This part stands inside a hollow pump rotor and holds the motor's core and the upper bearing. Heights are from its foot.

- Base: recess of 48 mm radius, 3 mm deep, O-ring at 43 to 46.5 mm radius. Four M4 screws rise 8 mm at 39.5 mm radius, at 45° and so on.
- Core: steel, 70.08 mm diameter, from 16 to 41 mm; windings 8 mm beyond both ends, to 32.5 mm radius.
- Motor can: 29.9 mm diameter, ends at 60.7 mm, to be sealed on 2 mm cord.
- Bearing cup: 33.8 mm diameter, from 71 to 83 mm, on two damping rings for a 34 mm bore. Below it a 28 × 2 mm cushion ring, squeezed to 1.8 mm, carries 66 N.
- Rotor's inside: 55 mm radius up to 41 mm, 43 from 52 to 57, 29 from 71 to 90; roof at 92.
- Shaft: lowered through the tower from above with the motor's magnet already on it, 26 mm in diameter over its sleeve.

Purge gas rising round the shaft must bypass the bearing and keep pumped gas out. Vacuum outside; 1,000 a year.

Every seat shares one axis, so the tower is turned, from 6061, which also leads the motor's heat down to the base.

The core's bore is 70.00 mm, 0.08 mm under the core. At 120 °C it grows 23×10⁻⁶ × 100 × 70 = 0.16 mm, so the core drops in against a shoulder and is gripped on cooling. The wall there is 4 mm. A chamber above clears the windings by 2 mm in height and 1 mm in radius.

The can enters a 30 mm bore with a groove that squeezes its cord by 22%. The cup's bore is 34 mm. The cushion lies in a pocket beneath, and a metal ledge catches the cup 0.2 mm lower if the rubber gives way. The way below is 27 mm wide, so the magnet passes with 0.5 mm to spare all round.

Purge gas takes a ring groove and four 4 mm holes past the bearing. It then leaves between the head, 28.6 mm in radius, and the rotor's 29 mm throat: a gap of 0.4 mm over 18 mm of length, where outward flow holds pumped gas back.

The foot is thick for the four screws; above it the outside follows the rotor's hollow.

The part in FreeCAD (millimetres):

```python
"""Tower. Purge gas goes round the upper bearing by a groove and four holes, and leaves by the narrow gap between head and rotor."""

import FreeCAD as App
import Part
from FreeCAD import Vector
from math import cos, radians, sin

PLAY = 0.03
THROAT_R = 29
UPPER_Z = 186
SEAT_R = 17
CUP_LIP = 4
FLOAT = 0.1
SEAL_GAP = 0.4
TOWER_R, TOWER_Z, HEAD_R, HEAD_Z, BYPASS_R, BYPASS_D, BYPASS_Z = 48, 111, THROAT_R - SEAL_GAP, 200, 21, 4, (174, 177.5)
CAN_R = 15
CAN_T = 1.5
CAN_TOP_Z = 172
CORE_R = 35
CORE_Z = 127
CORE_H = 25
END_TURNS = 8
GLAND = {1.5: (2.1, 1.3), 2: (2.7, 1.55), 2.5: (3.4, 1.9)}  # O-ring cord: width and depth of its room
CAN_SEAL_Z = (108, 167.5)
CUSHION_H = 1.8


def polar(r, angle):
    return r * cos(radians(angle)), r * sin(radians(angle))


def circle_of(r, count, start=0):
    return [polar(r, start + 360 * i / count) for i in range(count)]


TOWER_SCREWS = circle_of(39.5, 4, 45)
BYPASSES = circle_of(BYPASS_R, 4)


def over(foot, *corners):
    """Corners (radius, height over the floor), counted from a piece's own foot."""
    return [(r, z - foot) for r, z in corners]


def section(outside, inside):
    """Half section of a turned piece, between two contours that both rise."""
    points = [Vector(r, 0, z) for r, z in outside + inside[::-1]]
    return Part.Face(Part.makePolygon(points + points[:1]))


def gland(floor, z, cord):
    """A turned O-ring groove about the height z."""
    return floor, z - GLAND[cord][0] / 2, z + GLAND[cord][0] / 2


CORE_TOP_Z = CORE_Z + CORE_H
ROOF_Z, CUP_Z, WAY_R = CORE_TOP_Z + END_TURNS + 2, UPPER_Z - CUP_LIP, CAN_R - CAN_T
TOWER_OUT = over(TOWER_Z, (TOWER_R - PLAY, TOWER_Z), (TOWER_R - PLAY, 129), (39, 129), (39, 166), (HEAD_R, 177), (HEAD_R, HEAD_Z))
TOWER_ROOM = over(TOWER_Z, (CORE_R + 0.3, TOWER_Z), (CORE_R + 0.3, CORE_Z - 3), (CORE_R, CORE_Z - 1), (CORE_R, CORE_TOP_Z), (CORE_R - 1.5, CORE_TOP_Z),
                  (CORE_R - 1.5, ROOF_Z), (CAN_R + 0.8, ROOF_Z), (CAN_R, ROOF_Z + 1.5), (CAN_R, CAN_TOP_Z), (WAY_R, CAN_TOP_Z))
TOWER_SEAT = over(TOWER_Z, (WAY_R, CUP_Z - CUSHION_H), (16.1, CUP_Z - CUSHION_H), (16.1, CUP_Z - 2 * FLOAT), (SEAT_R, CUP_Z - 2 * FLOAT),
                  (SEAT_R, HEAD_Z - 3), (SEAT_R + 0.8, HEAD_Z))
TOWER_GROOVE = gland(CAN_R + 1.5, CAN_SEAL_Z[1] - TOWER_Z, 2)
BYPASS_GROOVE = (BYPASS_R, *(z - TOWER_Z for z in BYPASS_Z))

tower = section(TOWER_OUT, TOWER_ROOM + TOWER_SEAT).revolve(Vector(0, 0, 0), Vector(0, 0, 1), 360)
for r, z0, z1 in (TOWER_GROOVE, BYPASS_GROOVE):
    tower = tower.cut(Part.makeCylinder(r, z1 - z0, Vector(0, 0, z0)))
for x, y in TOWER_SCREWS:
    tower = tower.cut(Part.makeCylinder(2, 10, Vector(x, y, 0)))
for x, y in BYPASSES:
    tower = tower.cut(Part.makeCylinder(BYPASS_D / 2, HEAD_Z - BYPASS_Z[0], Vector(x, y, BYPASS_Z[0] - TOWER_Z)))

result = tower.removeSplitter()
Part.show(result)
```
